A lacing dial tightens the calf cuff of a powered brace. It needs a flexible base that joins it to the cuff's shell.

- The dial is round, 32 across, with a sewable rim. Its laces leave on the side toward the strap.
- The shell is 2 mm plastic, curved to a radius of about 66 at the dial. It has one 3.2 mm hole, 28 mm from the dial's centre on the side away from the strap. A 3 mm rivet with a 9 mm washer goes there.
- The strap begins 21 mm from the dial's centre, and nothing may lie under its end.

At the knee's 60 N m peak the calf is pushed with 300 N. Count on half of it, 150 N, as a pull between rivet and dial. The base must follow the shell, turn a little with the pull, and bear sweat and rubbing. 120 a year.

Leather, 2 mm thick, can be sewn to the dial and riveted to the shell, and bends to the 66 mm radius without forming. It is cut flat from sheet.

The outline is a teardrop. Its round end has the dial's own 16 mm radius, so the rim is backed all round and the leather ends 5 mm short of the strap. Straight sides lead to a tail of 7 mm radius about the rivet. A single rivet lets the tab swing into line with the pull.

At the 3.2 mm rivet hole the tab is 14.8 wide, which leaves 11.6 × 2 = 23 mm² of leather. A pull of 150 N is 6.5 MPa there. Between rivet and dial lies a cross slot of 9 × 2 mm; the tab is wider at that place, and the leather left beside the slot is again 11.6 mm.

The part in CadQuery (millimetres):

```python
"""Shank dial tab, bent as it lies on the shell.

The origin is on the axis of the cuff's cone, with z up the leg; the dial's centre lies 107 degrees round from x and 135 down the cone.
The sketch flat has the dial's centre at its origin, and x toward the strap.
"""

import math
import cadquery as cq

SHANK_CONE = (80, 6)  # radius level with the joint, half angle
STRAP = ((107, -135), (272, -119))
DIAL_D = 32
TAB_T, TAB_TAIL, TAB_TIP = 2, 28, 7
TAB_SLOT = (-19.5, 2, 9)


def polar(radius, angle):
    return (radius * math.cos(math.radians(angle)), radius * math.sin(math.radians(angle)))


def unrolled(cone, turn, run):
    """A place on the shell's outer face in the flat pattern, whose origin is the cone's tip."""
    sine = math.sin(math.radians(cone[1]))
    return polar(run + cone[0] / sine, 90 - turn * sine)


def rolled(cone, x, y):
    sine = math.sin(math.radians(cone[1]))
    return math.degrees(math.atan2(x, y)) / sine, math.hypot(x, y) - cone[0] / sine


def on_cone(cone, turn, run, lift=0):
    """A place on the cuff, lift above the shell: z outward, y up the leg."""
    return (
        cq.Location((0, 0, 0), (0, 0, 1), turn)
        * cq.Location((cone[0], 0, 0), (0, 1, 0), cone[1])
        * cq.Location((lift, 0, run))
        * cq.Location(cq.Plane.named("YZ"))
    )


def position(cone, turn, run, lift=0):
    return cq.Vector(*on_cone(cone, turn, run, lift).toTuple()[0])


def cone_band(cone, thickness, runs):
    """A full ring of a layer of the cuff."""
    corners = [
        position(cone, 0, run, lift)
        for run, lift in ((runs[0], 0), (runs[0], thickness), (runs[1], thickness), (runs[1], 0))
    ]
    return (
        cq.Workplane("XZ")
        .polyline([(p.x, p.z) for p in corners])
        .close()
        .revolve(360, (0, 0, 0), (0, 1, 0))
    )


def knife(cone, thickness, wire):
    """The surface square to the shell along a wire of the flat pattern."""
    faces = []
    for edge in wire.Edges():
        count = 5 + int(edge.Length() / 8)
        steps = [k / count for k in range(count + 1)]
        places = [rolled(cone, p.x, p.y) for p in edge.positions(steps)]
        low, high = [
            cq.Edge.makeSpline([position(cone, *p, lift) for p in places], parameters=steps)
            for lift in (-1, thickness + 1)
        ]
        faces.append(cq.Face.makeRuledSurface(low, high))
    return cq.Shell.makeShell(faces)


# The strap's frame in the flat pattern, from its dial toward its far end
dial, end = STRAP
a, b = cq.Vector(*unrolled(SHANK_CONE, *dial)), cq.Vector(*unrolled(SHANK_CONE, *end))
strap_line = cq.Plane(origin=a, xDir=b - a, normal=(0, 0, 1))

lean = math.degrees(math.acos((DIAL_D / 2 - TAB_TIP) / TAB_TAIL))
big, tip = polar(DIAL_D / 2, 180 - lean), polar(TAB_TIP, 180 - lean)
small = (tip[0] - TAB_TAIL, tip[1])
flat = (
    cq.Workplane(strap_line)
    .moveTo(*big)
    .threePointArc((DIAL_D / 2, 0), (big[0], -big[1]))
    .lineTo(small[0], -small[1])
    .threePointArc((-TAB_TAIL - TAB_TIP, 0), small)
    .close()
    .val()
)
slot = cq.Workplane(strap_line).center(TAB_SLOT[0], 0).rect(*TAB_SLOT[1:]).val()
slot = slot.fillet2D(0.8, slot.Vertices())

# A band of the cuff, trimmed square to its faces along the flat pattern
reach = TAB_TAIL + TAB_TIP + 5
band = cone_band(SHANK_CONE, TAB_T, (dial[1] - reach, dial[1] + reach)).val()
pieces = band.split(*[knife(SHANK_CONE, TAB_T, wire) for wire in (flat, slot)])
seed = position(SHANK_CONE, *dial, TAB_T / 2)
tab = next(s for s in pieces.Solids() if s.isInside(seed))

spot = strap_line.toWorldCoords((-TAB_TAIL, 0))
hole = (
    cq.Workplane(cq.Plane(on_cone(SHANK_CONE, *rolled(SHANK_CONE, spot.x, spot.y), TAB_T + 1)))
    .circle(3.2 / 2)
    .extrude(-(TAB_T + 2))
)

result = cq.Workplane(obj=tab).cut(hole)
```
